When the main contacts of a 12 kV, 400 A air switch part, this piece carries the current a little longer and then draws the arc. It turns with two main blades about one hinge. Take radii from that hinge, and angles from the closed main blades, which stand upright.

An 8 mm pin at radius 92 on their centre line ties it to them. Two carriers, 4 mm apart, hold it 42° forward with M5 bolts at radii 199 and 218. It closes rearward through a chute slot, 6 wide and 15 high, on radius 218. Sprung fingers grip it 10.3° forward of upright; empty, they stand 1.7 mm apart.

The main contacts part after about 6° of opening. On closing the blades overswing about 4°, and a screw head lies 21.6 mm behind the hinge axis at the tip's height. Each stroke ends with an estimated 3.3 kN between pin and inner bolt, either way. Quantity: 900 a year, each for 2,000 operations.

A narrow slot on a radius of 218 calls for a sickle on the same radius. I laser-cut it from 4 mm copper, 12 mm wide, which leaves 1 mm at each side and 1.5 above and below. Nickel plating keeps the copper from tarnishing.

The tip reaches 0.5° past upright. It therefore leaves the fingers after 10.3 + 0.5 = 10.8° of opening, nearly 5° after the main contacts. Overswing carries it to about 17 mm behind the hinge axis, short of the screw head. Both faces of the nose are bevelled to 1.5 mm, so that it enters between fingers 1.7 apart.

A straight strut, 14 mm wide, runs from the inner bolt to the pin, in line with the blow. 3,300 N / (14 × 4) is 59 MPa along its length, and some 70 at the eye and the bolt hole. With pinned ends it would buckle at π² × 120,000 × 75 / 144², about 4.3 kN. The 20 mm eye is reamed to 8.1, since more play would make each blow harder.

The part in CadQuery (millimetres):

```python
"""Arcing blade. Its nose is bevelled on both faces.

Angles here count from straight down through the front, so the closed main blades stand at 180.
"""

import math
import cadquery as cq


def polar(radius, angle, centre=(0, 0)):
    """The (y, z) of a point at that radius and angle."""
    return centre[0] - radius * math.sin(math.radians(angle)), centre[1] - radius * math.cos(math.radians(angle))


CLEAR = {4: 4.5, 5: 5.5, 6: 6.6, 8: 9, 10: 11, 12: 13.5}
PIN_HOLE = 8.1
BLADE_STRUT_R = 92
CARRIER_ANGLE = 138
CARRIER_BOLTS = (199, 218)
ARC_R, ARC_W, ARC_T, ARC_TIP_ANGLE, ARC_LEG_W = 218, 12, 4, 180.5, 16
ARC_KNEE_R, ARC_EYE_D = CARRIER_BOLTS[0], 20  # the strut runs from the carriers' inner bolt to an eye on its pin
ARC_NOSE_T, ARC_NOSE_BEVEL = 1.5, 10  # a wedge that parts the fingers


def blade_plane():
    return cq.Workplane("YZ", origin=(-ARC_T / 2, 0, 0))


def arc_slot(radius, start, end, width):
    inner, outer, middle = radius - width / 2, radius + width / 2, (start + end) / 2
    return (
        blade_plane()
        .moveTo(*polar(outer, start))
        .threePointArc(polar(outer, middle), polar(outer, end))
        .tangentArcPoint(polar(inner, end), relative=False)
        .threePointArc(polar(inner, middle), polar(inner, start))
        .tangentArcPoint(polar(outer, start), relative=False)
        .close()
        .extrude(ARC_T)
    )


def straight_slot(start, end, width):
    dy, dz = end[0] - start[0], end[1] - start[1]
    return (
        blade_plane()
        .pushPoints([((start[0] + end[0]) / 2, (start[1] + end[1]) / 2)])
        .slot2D(math.hypot(dy, dz) + width, width, math.degrees(math.atan2(dz, dy)))
        .extrude(ARC_T)
    )


def arcing_blank():
    """A sickle about the hinge, with a strut back to the main blades."""
    knee, pin = polar(ARC_KNEE_R, CARRIER_ANGLE), polar(BLADE_STRUT_R, 180)
    blade = arc_slot(ARC_R, CARRIER_ANGLE, ARC_TIP_ANGLE - math.degrees(ARC_W / 2 / ARC_R), ARC_W)
    for end, wide in ((polar(ARC_R - 1, CARRIER_ANGLE), ARC_LEG_W), (pin, ARC_W + 2)):
        blade = blade.union(straight_slot(knee, end, wide))
    blade = blade.union(blade_plane().pushPoints([pin]).circle(ARC_EYE_D / 2).extrude(ARC_T))
    pin_hole = blade_plane().pushPoints([pin]).circle(PIN_HOLE / 2).extrude(ARC_T)
    bolt_holes = (
        blade_plane()
        .pushPoints([polar(r, CARRIER_ANGLE) for r in CARRIER_BOLTS])
        .circle(CLEAR[5] / 2)
        .extrude(ARC_T)
    )
    return blade.cut(pin_hole).cut(bolt_holes)


rise = ARC_W * math.tan(math.radians(ARC_NOSE_BEVEL))
nose_plane = cq.Plane(
    origin=(0, *polar(ARC_R - ARC_W, ARC_TIP_ANGLE)),
    xDir=(1, 0, 0),
    normal=(0, *polar(1, ARC_TIP_ANGLE)),
)
bevel = (
    cq.Workplane(nose_plane)
    .polyline([(ARC_NOSE_T / 2 + rise, -ARC_W), (ARC_T, -ARC_W), (ARC_T, ARC_W), (ARC_NOSE_T / 2 - rise, ARC_W)])
    .close()
    .extrude(2 * ARC_W)
)

result = arcing_blank().cut(bevel).cut(bevel.mirror("YZ"))
```
